- Seals the sliding needle of a paint spray gun, with paint in front and open air behind.
- Needle: 3 mm ground steel, 4 mm stroke, many times a minute.
- Housing: 5 mm bore, closing forward in a 60 degree cone to 3.2 mm. Datum: where bore and cone meet. The bore runs 3 mm back from there.
- Spring behind: 4.7 mm outside, 3.3 mm inside, pushing forward with 14 N; its front end lies 2 mm behind the datum.
- Paint pressure is only a few kilopascals.
- Drag on the needle should stay well below its 13 N return spring.
- Must withstand all common thinners, ketones included, and take up its own wear.
- 50,000 a year, plus spares.

Ketones rule out most rubbers, and low drag matters as much as sealing, so this is PTFE, turned and reamed from rod.

PTFE creeps, so a fixed squeeze would fade. I let the spring do the closing. The front is a 60 degree cone from 4.9 down to 3.6 mm, matching the housing. There 14 N along the axis becomes 14 / tan 30°, about 24 N, pressing inward on the needle. At a friction of 0.1 that drags about 2.4 N, well under the return spring's 13 N. As the bore wears, the packing moves further into the cone.

The nose stops at 3.6 mm, short of the cone's 3.2 mm end, which leaves room for that movement. The outside is 4.9 mm, so that it slides in the 5 mm bore, and the flat back takes the spring.

The bore is 3 mm, the needle's own size. It has no squeeze until the spring acts, so sealing is the point to test first.

CAD program (CadQuery, mm):

```python
"""Packing. z runs back along the needle, away from the paint; the housing's bore and cone meet at z = 2."""

from math import radians, tan
import cadquery as cq

PLAY = 0.1
SEAT_SLOPE = 2 * tan(radians(30))  # diameter per length of a 60 degree seat
NEEDLE_D = 3

GLAND_D = 5
GLAND_Z = 2
PACKING_BACK = 4
GLAND = [(d, GLAND_Z - (GLAND_D - d) / SEAT_SLOPE) for d in (NEEDLE_D + 2 * PLAY, NEEDLE_D + 0.6, GLAND_D - PLAY, GLAND_D)]
PACKING = [*GLAND[1:3], (GLAND_D - PLAY, PACKING_BACK)]

result = (
    cq.Workplane("XZ")
    .moveTo(NEEDLE_D / 2, PACKING[0][1])
    .polyline([(d / 2, z) for d, z in PACKING], includeCurrent=True)
    .lineTo(NEEDLE_D / 2, PACKING_BACK)
    .close()
    .revolve(360, (0, 0, 0), (0, 1, 0))
)
```
